Design the side panel that closes a robot's thigh behind its front cover. This hand fits the left side of both legs, so we need 200 a year. x is measured outward from the leg's middle, y backwards from the hip and knee axes, z from the floor.

The thigh's frame plate has its outer face at x 51.1, with M3 threads at y 36, z 620 and z 740. The front cover ends at y 7.8, and your outside must run flush with it. Its side stands at x 57.3 at z 478, 58.5 at z 545, 59.5 from z 600 to 688, 58.5 at z 770, 57.5 at z 828 and 56.6 at z 898. Its edge runs from z 478 to z 898.

The panel carries no load beyond knocks. It is painted, works indoors, and comes off sideways for access to the drives.

With the outside set by the front cover, the panel is nearly flat. It pulls straight out of a plain two-part mould in the same sideways direction as it comes off the leg. No slides are needed, so the tool stays cheap. PC-ABS takes paint and knocks.

The skin is 2.2 mm thick. It starts at y 8.2, which leaves a 0.4 mm seam, and runs about 107 mm back. The outline narrows towards hip and knee.

Two 10 mm posts bridge the gap to the frame plate, about 6 mm under the skin. Each has a 2.5 mm floor for an M3 button screw in a 6.4 mm well. At the lower screw the seat lies 59.5 − 53.6 = 5.9 mm below the surface, so the head can't catch on anything. Posts and wells have about 1° of draft along the pull.

The model, in FreeCAD:

```python
"""Thigh panel left."""

import math
import FreeCAD as App
import Part
from FreeCAD import Vector

CLEARANCE = {2: 2.4, 2.5: 2.9, 3: 3.4, 4: 4.5, 5: 5.5, 6: 6.6, 8: 9}
X = Vector(1, 0, 0)
FORK_HALF = 38
BUSH_FLANGE = 3
END_PLAY = 0.1
THIGH_IN, THIGH_T = FORK_HALF + BUSH_FLANGE + END_PLAY, 10
THIGH_OUT = THIGH_IN + THIGH_T
THIGH_RIBS = (620, 680, 740)
THIGH_PANEL_SCREWS = [(36, z) for z in THIGH_RIBS[::2]]
WALL = 2.2
SEAM = 0.4
POST = 10
POST_FLOOR = 2.5
WELL = 6.4
DRAFT = 0.019
THIGH_ROWS = [(z, [(face, front), (half, front + bevel), (half, 140)]) for z, front, face, half, bevel in
              ((460, -72, 33, 57, 25), (545, -90, 30, 58.5, 25), (600, -103, 33, 59.5, 25), (682, -108, 37, 59.5, 25), (688, -105, 38, 59.5, 22), (770, -99, 38, 58.5, 19),
               (828, -79, 38, 57.5, 18), (910, -50, 36, 56.5, 18))]
THIGH_SIDE = [(-120, 547), (-84, 546, 8), (-62, 530, 10), (-2, 462, 5), (82, 600, 15), (88, 700, 20), (116, 738, 12), (100, 816, 20), (-6, 910, 12), (-56, 826), (-120, 825)]
THIGH_SEAM_Y = 8


def round_corner(before, corner, after, radius):
    if not radius:
        return (corner,)
    back, on = (before - corner).normalize(), (after - corner).normalize()
    half = back.getAngle(on) / 2
    leg = radius / math.tan(half)
    return corner + back * leg, corner + (back + on).normalize() * (radius / math.sin(half) - radius), corner + on * leg


def outline(corners):
    """A face in the YZ plane through corners (y, z) or (y, z, corner radius)."""
    points = [Vector(0, c[0], c[1]) for c in corners]
    bends = [round_corner(points[k - 1], points[k], points[(k + 1) % len(points)], c[2] if len(c) > 2 else 0) for k, c in enumerate(corners)]
    edges = []
    for bend, following in zip(bends, bends[1:] + bends[:1]):
        if len(bend) == 3:
            edges.append(Part.Arc(*bend).toShape())
        if (bend[-1] - following[0]).Length > 1e-6:
            edges.append(Part.LineSegment(bend[-1], following[0]).toShape())
    return Part.Face(Part.Wire(edges))


PANEL_SEATS = [Vector(THIGH_OUT, y, z) for y, z in THIGH_PANEL_SCREWS]


def thigh_body(wall=0):
    """The left half of the thigh behind the seam, where its side runs straight along Y. With wall, the room inside it."""
    start = THIGH_SEAM_Y + SEAM / 2
    side = []
    for k, (level, half) in enumerate(THIGH_ROWS):
        before, after = THIGH_ROWS[max(k - 1, 0)], THIGH_ROWS[min(k + 1, len(THIGH_ROWS) - 1)]
        lean = sum(math.hypot(*b) - math.hypot(*a) for a, b in zip(before[1], after[1])) / len(half) / (after[0] - before[0])
        shift = -1 if k == 0 else 1 if k == len(THIGH_ROWS) - 1 else wall * math.tan(math.atan(lean) / 2)
        side.append(Vector(half[1][0] - wall, start, level + shift * bool(wall)))
    corners = [Vector(0, start, side[0].z), *side, Vector(0, start, side[-1].z)]
    return Part.Face(Part.makePolygon(corners + corners[:1])).extrude(Vector(0, 140 - start, 0))


def pillar(seat, across, length):
    """A drafted pillar that widens outward from its seat."""
    return Part.makeCone(across / 2, across / 2 + DRAFT * length, length, seat, X)


def make_thigh_panel():
    panel = thigh_body().cut(thigh_body(WALL))
    panel = panel.common(outline(THIGH_SIDE).extrude(X * 70))

    # Pillars from the cover down to the frame, each with a sunk seat for an M3 button screw
    within = thigh_body(1)
    panel = panel.multiFuse([pillar(seat, POST, 80).common(within) for seat in PANEL_SEATS]).removeSplitter()
    for seat in PANEL_SEATS:
        panel = panel.cut(Part.makeCylinder(CLEARANCE[3] / 2, POST_FLOOR + 1, seat - X, X))
        panel = panel.cut(pillar(seat + X * POST_FLOOR, WELL, 120))
    return panel.removeSplitter()


result = make_thigh_panel()
Part.show(result)
```
